Used coffee grounds fall into a 12 L bin that stands deep inside a cabinet, where an attendant can't reach it from the side door. Something must bring the bin to hand and put it back in the same place to within 10 mm.

Taking the inside of the shut door as zero, the bin stands from 690 to 890 mm in. It is 200 mm long in that direction, 250 mm wide and 270 mm high. A refrigerator begins at 906 mm. The lane between a tank and a frame post is 295 mm wide, with a flat, painted steel floor level with the door's sill. Keep 50 mm free behind the door.

A full bin weighs up to 10 kg; assume a friction of 0.4 on the floor. Wet grounds get spilt, so it must rinse clean. Yearly need: 100.

A flat sheet that slides on the floor does this without rollers or closed tracks to clog. It is 807 mm long, from 98 to 905 mm, and 250 mm wide like the bin.

Aluminium 5052-H32 doesn't rust in wet grounds. At 1.52 mm the sled weighs about 0.9 kg, a third of the same in steel.

Three bends do the rest. The far end turns up 30 mm and stops 4 mm behind the bin, so it takes the bin along when pulled and sets its place on the sled. Its top edge then turns out 9 mm, and meets the refrigerator when the sled is pushed home. The near end turns up 90 mm as a handle, with a 100 × 28 mm slot for four fingers.

The turned-out edge sets the bin's depth. With a plain lip against the refrigerator, the bin against that lip would stand 14 mm too deep, where 10 mm is allowed. The edge leaves 14 − 9 = 5 mm.

Sideways, the lane alone would leave the sled 45 mm of play. The floor's designer is asked to glue down two 6 mm square aluminium bars, 800 mm long from 98 mm in, one along each side of the sled and 5 mm clear of it. They stand higher than the sheet, so they keep the bin itself within 5 mm sideways, and they leave room for spilt grounds; with the sled out, the floor between the bars is flat and wipes clean.

Square corners and raw edges of 1.5 mm sheet would cut a hand. The handle's two upper corners are rounded to 10 mm and those of the turned-out edge to 5 mm, and all edges are deburred, the slot's too.

Pulling bin and sled takes 10.9 × 9.81 × 0.4 = 43 N. The fingers pull on the 14 mm strip above the slot, 83 mm up. At the bend that is 3.6 N m on a section modulus of 96 mm³, or 37 MPa. The strip itself bears more: as a 100 mm beam on two supports, 43 × 100 / 8 = 540 N mm on 5.4 mm³, or 100 MPa. The sheet yields at 160 MPa or more, so both hold.

The model, in build123d:

```python
"""Bin sled. x runs inward from the door, whose inside lies at x = -738.5; y = 0 is the sled's middle and z = 0 the floor."""

from build123d import *

SHEET = 1.52  # thickness of the aluminium sheet
BIN_SIZE = (200, 250, 270)
SLED_X, SLED_ENDS, SLED_GRIP = (-640, 158), (90, 30), (100, 28)  # the bin rides on it
SLED_STOP = 9  # the lip's top edge turns out this far, to meet the refrigerator
HANDLE_R, STOP_R = 10, 5  # corners that a hand may meet; all edges are deburred
CUT = Mode.SUBTRACT


def outline(points, on=Plane.XY):
    """A polygon; a third number rounds that corner."""
    with BuildSketch(on) as sketch:
        corners = [p[:2] for p in points]
        turning = sum(a[0] * b[1] - a[1] * b[0] for a, b in zip(corners, corners[1:] + corners[:1]))
        Polygon(*(corners if turning > 0 else corners[::-1]), align=None)
        for x, y, r in (p for p in points if len(p) > 2 and p[2]):
            fillet(sketch.vertices().sort_by_distance((x, y, 0))[0], r)
    return sketch.sketch


def prism(points, z0, z1, on=Plane.XY, mode=Mode.ADD):
    extrude(outline(points, on.offset(min(z0, z1))), abs(z1 - z0), dir=on.z_dir, mode=mode)


def span(size, middle=0):
    return middle - size / 2, middle + size / 2


def bent(points, thick):
    """Corners of a bent sheet's section. The metal lies left of the line; a third number is that bend's inner radius."""
    line = [Vector(*p[:2]) for p in points]
    ways = [(b - a).normalized() for a, b in zip(line, line[1:])]
    near, far = [], []
    for p, given, a, b in zip(line, points, [ways[0], *ways], [*ways, ways[-1]]):
        q = p + Vector(-a.Y - b.Y, a.X + b.X) * (thick / (1 + a.dot(b)))
        inner, turn = given[2] if len(given) > 2 else thick, a.cross(b).Z
        radii = (0, 0) if abs(turn) < 1e-6 else (inner + thick, inner) if turn > 0 else (inner, inner + thick)
        near.append((p.X, p.Y, radii[0]))
        far.append((q.X, q.Y, radii[1]))
    return near + far[::-1]


FRONT = Plane.XZ  # x to the right, then height; its normal points to -y
SIDE = Plane.YZ  # y, then height; its normal points to +x

(near, far), (handle, lip) = SLED_X, SLED_ENDS
with BuildPart() as sled:
    prism(bent([(near, handle), (near, 0), (far, 0), (far, lip), (far + SLED_STOP, lip)], SHEET), *span(BIN_SIZE[1]), FRONT)
    fillet(sled.edges().filter_by(Axis.X).sort_by(Axis.Z)[-2:], HANDLE_R)
    fillet(sled.edges().filter_by(Axis.Z).sort_by(Axis.X)[-2:], STOP_R)
    with BuildSketch(SIDE.offset(near)), Locations((0, handle - SLED_GRIP[1])):
        SlotOverall(*SLED_GRIP)
    extrude(amount=SHEET, mode=CUT)

result = sled.part
```
